The far end of a robot's forearm is a closed tube, and the wrist joint on it must come off with hand tools from outside. Design the end piece. Datum: the seam's face, z into the forearm.

- Wrist housing: 77 mm across, a 56 mm pilot bore 4.5 mm deep, eight M3 threads on a 66 mm circle at ±18 and ±54° and opposite. An M3 screw with a 2 mm point enters from +y at z = −2.3 to fix the angle.
- Forearm tube: 75 mm outside, 70.7 mm bore for 19 mm, its end at z = 8. It is joined for good; an M3 set screw through its wall, at z = 16 on the −x side, fixes the angle.
- Screws: hexagon heads 5.5 mm across flats, 7 mm washers.
- A rubber band up to 4 mm wide can seal the seam from outside.
- Wires with plugs pass through the middle.
- Moment: 28 N m at peak, 40 when a brake slips.
- 3,000 a year.

With the tube closed behind it, the seam's screws can only be reached from the side. I turn a groove 4 mm wide behind a 2.5 mm flange, and mill eight keyholes through the flange. The screws wait in the wrist housing, their washers pass the 7.5 mm eyes, and a 13° twist brings the parts to a stop. A flat spanner then works in the 3.5 mm left above the washers.

At 1.3 N m a stainless A2-80 screw clamps with about 2.2 kN. Eight of them hold 8 × 2,200 × 0.15 × 0.033 = 87 N m by friction, twice the worst case. The thin, slotted flange bears that clamping, which is why I choose 7075, turned from thick tube.

The pilot is 55.91 mm and has a hole for the alignment point. A spigot of 70.6 mm, 18 mm long, is bonded into the tube; its 3.2 mm side hole takes the set screw. The bore is 48 mm, which leaves a 4 mm wall at the groove.

The part in build123d (millimetres):

```python
"""Wrist flange."""

import math
from build123d import *

CLEARANCE = {3: 3.4, 4: 4.5}
WASHER = {3: (7, 0.5), 4: (9, 0.8)}
PILOT_PLAY = 0.045  # a side, between modules
LEAD_IN = 0.5
EDGE = 0.3
BOARD_T = 1.6
PLATE_T = 1.5
DOG_D = 2
DOG_L = 1.5
PIN_HEAD_T = 2.5
PIN_FREE = 0.7  # head under the star, brake off
READER_T = 1.5
MAGNET_GAP, MAGNET_SETTING = 0.4, 1  # over the reader; how far the ring can be set along its flat each way
BRIDGE_SCREW_Y = 38.5
TIE_HEAD = 4.4


class Module:
    """Sizes of a joint module, (large, small). z runs from the output face to the cap, and the branch points along +y."""

    def __init__(m, name, column):
        pick = lambda *sizes: sizes[column]
        m.NAME = name
        # Skin
        m.R = pick(58, 38.5)
        m.H = pick(66.2, 48)  # the branch's axis
        m.S = pick(68.5, 46.65)  # the branch's face
        m.FOOT = pick(7.6, 6.5)  # the housing's end; a spanner passes between it and the flange screws' washers
        m.RIM_Z, m.RIM_TILT = pick((104.5, 21), (76.5, 18))
        m.BLEND_SIDE, m.BLEND_CROTCH = pick((28, 6), (19, 4.5))
        m.CAP_Z, m.CAP_LEAN, m.CAP_ROUND = pick((136.5, 2.4, 8), (99, 1.2, 10))  # the third wrist's cap clears the forearm in every pose
        # Flange between modules
        m.FLANGE_T = pick(3, 2.5)
        m.PILOT_R, m.PILOT_L = pick((44, 5), (28, 4))
        m.M = pick(4, 3)
        m.SCREW_R, m.SCREW_L, m.THREAD = pick((50, 12, 9.5), (33, 10, 8))
        m.SCREWS = [side + a for side in (0, 180) for a in pick((-60, -30, 0, 30, 60), (-54, -18, 18, 54))]
        m.TWIST = pick(11, 13)  # from a keyhole's eye to its stop
        m.EYE_D = WASHER[m.M][0] + 0.5
        m.RING_R, m.RING_T = pick((54.6, 1), (36.6, 0.8))
        m.SEAM_W = m.FOOT - m.FLANGE_T
        m.RING_W = m.SEAM_W - 0.3
        m.DOG_Z, m.DOG_ANGLE = pick((-2.5, 270), (-2.3, 90))
        # Strain wave gear, sizes 25 and 14
        m.GEAR_R, m.GEAR_SCREW_R, m.GEAR_SCREWS, m.GEAR_SCREW_L = pick((55, 51, 12, 35), (35, 32, 8, 25))
        m.SPLINE_R, m.OUT_SCREW_R, m.OUT_SCREWS, m.OUT_SCREW_L = pick((42, 38.5, 16, 16), (25, 22, 12, 12))
        m.MESH_R = pick(32.3, 18)
        m.SPLINE_Z, m.RACE_Z, m.BRIM_Z, m.GEAR_TOP, m.SEAT = pick((8, 17, 34, 37, 39.5), (6, 13, 24, 26, 28))
        m.GEAR_THREAD = m.RACE_Z + m.GEAR_SCREW_L - m.SEAT + 1.2
        m.DOWEL_AT = (-m.GEAR_SCREW_R, 0)
        m.ROLLER, m.ROLLERS = pick((6, 36), (3.6, 36))
        m.OUT_RING, m.BRIM_RING, m.CORD = pick((67, 92, 1.2), (38, 56, 0.6))  # O-rings
        m.OUT_HEAD_Z = m.M + 0.4 - m.PILOT_L
        # Motor shaft, bearings and lip seal
        m.SHAFT_R, m.SHAFT_BORE_R = pick((15, 12), (8.5, 6))
        m.BEARING_R, m.BEARING_W, m.PRELOAD = pick((21, 7, 1.3), (13, 5, 1))
        m.PRELOAD_T, m.LIP_R = pick(0.7, 0.4), m.BEARING_R - 1.5
        m.CAM_R, m.CAM_TOP = m.SHAFT_R + 0.5, pick(20, 15)
        m.LAND_R = m.SHAFT_R + 1
        m.SEAL_R, m.SEAL_W, m.SEAL_HUB_R = pick((22.5, 6, 26), (13.5, 4, 16))
        m.TUBE_R, m.TUBE_WALL = pick((10, 1.5), (5, 1))
        m.STEADY_R, m.STEADY_W = pick((13.5, 4), (7.5, 4))
        m.SHAFT_Z = m.SPLINE_Z - m.BEARING_W
        m.PRELOAD_Z = m.SHAFT_Z - m.PRELOAD
        # Frameless motor
        m.STATOR_R, m.GAP_R, m.ROTOR_BORE_R = pick((42.5, 31.5, 17), (25, 17, 10))
        m.STACK, m.END_TURNS, m.SLOTS, m.POLES = pick((23, 5.5, 18, 20), (14, 4, 12, 14))
        m.STACK_Z = m.SEAT + 1.5 + m.END_TURNS
        m.STACK_TOP = m.STACK_Z + m.STACK
        m.CEILING = m.STACK_TOP + m.END_TURNS + 1.5
        m.REAR_Z = m.STACK_TOP + 3.5  # rear bearing
        m.LIP_Z = m.REAR_Z + m.BEARING_W
        m.LEAD_ANGLE, m.LEAD_W, m.LEAD_R = pick((120, 12, 43.5), (125, 8, 26.5))  # groove for the motor's leads, between two gear screws
        m.LEAD_Z = (m.STACK_TOP + m.CEILING) / 2
        # Inside of the housing
        m.ROOM_R, m.BARREL_R, m.POCKET_Z, m.DECK = pick((53.5, 46.8, 57.5, 81), (34.5, 28.8, 42.5, 57))
        m.HUB_R, m.HUB_TOP = pick((25, 84.5), (15.5, 59))
        m.BRANCH_FLOOR = pick(43, 27)
        m.POST_R = pick(46.5, 30)
        m.POSTS = pick((45, 135, 225, 315), (30, 150, 270))
        m.BOARD_POSTS = pick((34, 146, 236, 304), (45, 165, 285))  # of its own, so that no push on the cap reaches the encoders' readers
        m.RIBS = pick(((0, 32), (180, 32), *(((a + b) / 2, 19) for a, b in zip(m.POSTS, m.BOARD_POSTS))), ((22, 32), (157.5, 17), (277.5, 17)))  # angle, width
        m.LUGS = pick((20, 78, 102, 160, 250, 290), (55, 125, 220, 320))
        m.PIN_X = pick(47, 28.5)
        m.FEET = pick([(x, y) for x in (46, -46) for y in (11.5, -11.5)], [])  # the large wire plate has posts of its own
        # Board, wire plate and cap on their standoffs
        m.LOW_POST, m.PLATE_POST, m.CAP_POST = pick((20, 35, 45), (15, 27, 5))
        m.CAP_SCREW_L = pick(6, 5)
        m.BOARD_Z = m.DECK + m.LOW_POST
        m.BOARD_TOP = m.BOARD_Z + BOARD_T
        m.PLATE_Z = m.DECK + m.PLATE_POST
        m.POST_TOP = pick(m.DECK, m.PLATE_Z + PLATE_T) + m.CAP_POST
        m.BOARD_R, m.BOARD_BACK, m.BOARD_SIDE = pick((51, 42.5, 42.5), (33.6, 25, 34))
        m.PLUGS = {  # x, y, angle: 48 V and bus toward the shaft (J1, J3) and toward the branch (J2, J4), motor, brake, fused outlet for the wrists or the tool
            "J1": pick((-9, -36, 0), (-11, -19.25, 0)), "J3": pick((5, -38, 0), (10, -23, 0)),
            "J2": pick((24.5, 35, 90), (10.5, 19, 0)), "J4": pick((24, 24, 90), (0, 19.5, 270)),
            "J5": pick((0, BRIDGE_SCREW_Y, 0), (-8, 18, 90)), "J6": pick((31, -22, 0), (21, -13, 0)), "J7": pick((16, -36, 0), (-22, -7, 90))}
        m.LEADS = {"J1": pick(52, 31), "J2": pick(42, 27), "J3": pick(60, 36), "J4": pick(50, 23), "J5": pick(95, 72), "J6": pick(35, 22), "J7": pick(55, 37)}  # free lengths
        m.TIE_Z = pick(112, 77.3)  # the tie mount, on a flat of the wall over the branch
        m.GROMMET_HOLE, m.GROMMET_FLATS, m.GROMMET_D, m.GROMMET_LIP = pick((12, 10, 15, 1.8), (8, 6.6, 10.5, 1.5))  # the plugs pass the hole
        m.GROMMET_BORE, m.GROMMET_MOUTH = pick((2.4, 6.4), (1.8, 4))  # the bundles are 2.5 and 3.2, and 1.9 and 2.2 across
        m.SLEEVE_Z = PLATE_T + m.GROMMET_LIP
        m.GRIP_Z = m.PLATE_Z + m.SLEEVE_Z + TIE_HEAD / 2
        # Brake stack and encoders
        m.STAR_R, m.STAR_ROOT_R, m.STAR_T = pick((42.6, 21, 1.5), (26.1, 12, 1.2))
        m.SPOKE_ROOT, m.SPOKE_TIP = pick((6.8, 2.6), (4.2, 1.9))
        m.SHIM_R, m.SHIM_T, m.WAVE_H, m.WAVE_T = pick((21, 1, 1.4, 0.65), (12, 0.5, 0.8, 0.35))
        m.CLIP_T, m.GROOVE_R, m.CLIP_B, m.CLIP_LUG = pick((1.5, 14.3, 3.5, 5), (1, 8.1, 2.3, 3.8))  # DIN 471
        m.FLAT_X = pick(14.55, 8.15)  # two flats on the shaft drive the friction washers
        m.STAR_Z = pick(90.2, 62.4)
        m.FRICTION = (m.STAR_Z - m.SHIM_T, m.STAR_Z + m.STAR_T)
        m.WAVE_Z = m.FRICTION[0] - m.WAVE_H
        m.SHIM_Z = m.WAVE_Z - m.SHIM_T
        m.CLIPS = (m.SHIM_Z - m.CLIP_T, m.FRICTION[1] + m.SHIM_T)
        m.PIN_D, m.PIN_GUIDE, m.PIN_NECK_D, m.PIN_NECK, m.PIN_HEAD_D = pick((6, 15, 4, 27, 14), (4, 10, 2.8, 15, 9))
        m.HEAD_Z = m.STAR_Z - PIN_FREE - PIN_HEAD_T
        m.PIN_Z = m.HEAD_Z - m.PIN_NECK - m.PIN_GUIDE
        m.PIN_FLOOR, m.PIN_SPOT = m.PIN_Z - 1.5, pick(15, 12)
        m.SPRING_D, m.SPRING_WIRE, m.SPRING_COILS, m.SPRING_FITTED, m.SPRING_FREE = pick((8, 0.6, 4.5, 8, 13.5), (5.6, 0.35, 4, 5.5, 12))
        m.SPRING_Z, m.SPRING_SEAT = m.HEAD_Z - m.SPRING_FITTED, m.SPRING_D + 0.4
        m.SOLENOID_D, m.SOLENOID_L, m.PLUNGER_D, m.COIL_OHMS = pick((13, 22, 6, 50), (11, 18, 5, 96))
        m.DISC_Z, m.DISC_R, m.DISC_BORE_R = m.BOARD_Z - 3, pick(23, 17), m.SHAFT_R + 1.5
        m.SHAFT_TOP = m.DISC_Z + 1
        m.MAGNET_Z = m.BOARD_TOP + READER_T + MAGNET_GAP
        m.MAGNET_R, m.MAGNET_T, m.MAGNET_HUB_L = pick((17, 3, 5), (11.5, 1.5, 4.5))
        m.TUBE_Z, m.TUBE_TOP = 1 - m.PILOT_L, m.MAGNET_Z + m.MAGNET_T + m.MAGNET_HUB_L
        m.TUBE_FLAT_L = m.MAGNET_HUB_L + MAGNET_SETTING


SMALL = Module("Small", 1)
WRIST_COLLAR, WRIST_SPIGOT, WRIST_SPIGOT_R = 8, 18, 35.3
ALIGN_AT = 8  # the tube's set screw, from the tube's end
UP = (Align.CENTER, Align.CENTER, Align.MIN)


def polar(radius, angle):
    return radius * math.cos(math.radians(angle)), radius * math.sin(math.radians(angle))


def section(*corners):
    """Half section of a round piece from corners (r, z); a third number is a chamfer, or a radius if negative."""
    with BuildSketch(Plane.XZ) as half:
        Polygon(*[c[:2] for c in corners], align=None)
        for r, z, size in (c for c in corners if len(c) == 3):
            corner = half.vertices().sort_by_distance((r, z, 0))[0]
            chamfer(corner, size) if size > 0 else fillet(corner, -size)
    return half.sketch


def turned(half):
    with BuildPart() as piece:
        revolve(half, Axis.Z)
    return piece.part


def ring(inner, outer, height):
    return turned(section((inner, 0), (outer, 0), (outer, height), (inner, height)))


def dog_seat(m):
    """Where a seam's alignment screw bears on the pilot; its z points outward."""
    return Rot(0, 0, m.DOG_ANGLE) * Pos(m.PILOT_R - PILOT_PLAY, 0, m.DOG_Z) * Rot(0, 90, 0)


def dog_hole(m):
    """In a pilot, for the point of the alignment screw."""
    return dog_seat(m) * turned(section((0, -DOG_L - 0.5), (DOG_D / 2, -DOG_L - 0.5), (DOG_D / 2, 0.5), (0, 0.5)))


def keyholes(m):
    with BuildSketch() as holes:
        for a in m.SCREWS:
            SlotArc(Edge.make_circle(m.SCREW_R, start_angle=a, end_angle=a + m.TWIST), CLEARANCE[m.M])
            with Locations(polar(m.SCREW_R, a + m.TWIST)):
                Circle(m.EYE_D / 2)
    return holes.sketch


def wrist_flange_section():
    m, top = SMALL, WRIST_COLLAR + WRIST_SPIGOT
    pilot, bore, room = m.PILOT_R - PILOT_PLAY, m.PILOT_R - 4, WRIST_SPIGOT_R - 2.5
    return section((bore, -m.PILOT_L, 1), (pilot, -m.PILOT_L, LEAD_IN), (pilot, 0), (m.R, 0, EDGE), (m.R, WRIST_COLLAR, EDGE), (WRIST_SPIGOT_R, WRIST_COLLAR),
                   (WRIST_SPIGOT_R, top, LEAD_IN), (room, top, LEAD_IN), (room, WRIST_COLLAR + 3, -2), (bore, WRIST_COLLAR + 3, 1))


m = SMALL
with BuildPart() as flange:
    revolve(wrist_flange_section(), Axis.Z)
    with Locations((0, 0, m.FLANGE_T)):  # groove for the screw heads and their spanner
        add(ring(m.PILOT_R, m.R + 1, m.FOOT - m.FLANGE_T), mode=Mode.SUBTRACT)
    extrude(keyholes(m), amount=m.FLANGE_T, dir=(0, 0, 1), mode=Mode.SUBTRACT)
    add(dog_hole(m), mode=Mode.SUBTRACT)
    with Locations(Plane((0, 0, WRIST_COLLAR + ALIGN_AT), z_dir=(-1, 0, 0))):  # alignment screw
        Cylinder(1.6, m.R, align=UP, mode=Mode.SUBTRACT)

result = flange.part
```
